One pattern of this arm carries the motor at all four corners of a quadcopter, 40,000 a year. Measured from the outer of two M3 frame screws, the motor's axis is 80.5 mm outboard, with four M3 screws on a 16 mm circle and a shaft screw to be reached from below; the second frame screw is 13 mm inboard, on the arm's line in front, 19° off it at the rear. The root lies between plates 6 mm apart; the rear ones fit between a key's faces 12.1 mm apart, 22 to 32 mm inboard, round an M2 screw at 24.8 mm, and the front ones meet on a plane at 30.8 mm, 24.5° from square, each with one flank against the same key, 26 to 32 mm inboard. It carries 15 N upward at the motor and hard landings, should lead heat from the plates into the propeller's wash, and has three motor leads under an 11.8 mm wide cover from 10 to 63 mm outboard.

Heat and landings point to 7075-T6: it conducts in every direction, and its yield is near 500 MPa. The arm is a flat profile routed from 6 mm plate and anodised black. Every cut goes straight through, so it can be turned over for the neighbouring corners.

At 12 mm width the outer screw hole leaves 8.8 mm. There 15 N gives 15 × 80.5 / (8.8 × 6² / 6) = 23 MPa, and yield comes at about 330 N.

Two windows under the wire cover save about 4 g. They widen outward, where the bending moment falls. The 3 mm bridge between them ties the flanks together.

The root swells to 8.5 mm from the centre line on one side, to hold the rear arms' inner screw. A 4 mm slot straddles the M2 screw, and the slanted end meets the twin arm. A 7 mm hole under the motor gives access to the shaft's screw. Inner corners have a 1.6 mm radius, so a 3 mm cutter can go round them.

The part in OpenSCAD (millimetres):

```openscad
// Arm.

$fn = 96;

M3_CLEAR = 3.2;
ARM_T = 6;
ROUTER_R = 1.1;
ARM_R = 1.6;
PIVOT = [28, 27];
ARM_REACH = 80.5;
ARM_W = 12;
DEADCAT_ANGLE = 24.5;
X_ANGLE = 43.5;
ROOT_PITCH = 13;  // the inner hole on the arm's line serves in front, the one 19 degrees off it at the rear
// the front roots butt on each other, and all four on a key between them
ROOT_PLAY = 0.05;
ROOT_SLOT = 4;
ROOT_SLOT_END = -21.5;
ARM_WINDOWS = [
    [[14, -2], [36, -2.75], [36, 2.75], [14, 2]],
    [[39, -3], [62, -3.5], [62, 3.5], [39, 3]]
];
MOTOR_PAD = [
    [-14, -6], [-7.5, -10], [8, -10], [10.5, -6.5], [9.5, 0.5], [14.5, 5],
    [15.5, 7.5], [14, 9.5], [2, 10.5], [-7.5, 10], [-14, 6]
];
// the 16 x 16 motor face: four M3, 16 apart across the centre
MOTOR_PCD = 16;
MOTOR_RELIEF = 7;

function polar(r, degrees, about = [0, 0]) = about + r * [cos(degrees), sin(degrees)];

// A point of the root's end, which on the front arms lies along the craft's centre line.
function root_end(v) =
    [(ROOT_PLAY - PIVOT[0] + v * sin(DEADCAT_ANGLE)) / cos(DEADCAT_ANGLE), v];

// A polygon with radii on its outer and inner corners.
module outline(points, outer = 0, inner = 0) {
    offset(r = outer) offset(delta = -outer)
        offset(r = -inner) offset(delta = inner)
            polygon(points);
}

MOTOR_HOLES = [for (k = [0:3]) polar(MOTOR_PCD / 2, 45 + 90 * k)];

// slotted round the rear arms' M2 screw
ARM_ROOT = [
    [-5, ARM_W / 2], [-11, 8.5], [-16, 8.5], [-21, ARM_W / 2],
    root_end(ARM_W / 2), root_end(ROOT_SLOT / 2),
    [ROOT_SLOT_END, ROOT_SLOT / 2], [ROOT_SLOT_END, -ROOT_SLOT / 2],
    root_end(-ROOT_SLOT / 2), root_end(-4.5), [-31.4, -ARM_W / 2]
];
ARM_OUTLINE = concat(ARM_ROOT, [for (p = MOTOR_PAD) [ARM_REACH, 0] + p]);
// diameter, places
ARM_HOLES = [
    [M3_CLEAR, concat(
        [[0, 0], [-ROOT_PITCH, 0], polar(ROOT_PITCH, 180 + DEADCAT_ANGLE - X_ANGLE)],
        [for (p = MOTOR_HOLES) [ARM_REACH, 0] + p]
    )],
    [MOTOR_RELIEF, [[ARM_REACH, 0]]]
];

linear_extrude(ARM_T)
    difference() {
        outline(ARM_OUTLINE, outer = ROUTER_R, inner = ARM_R);
        for (cut = ARM_WINDOWS)
            outline(cut, outer = ARM_R);
        for (hole = ARM_HOLES, place = hole[1])
            translate(place) circle(d = hole[0]);
    }
```
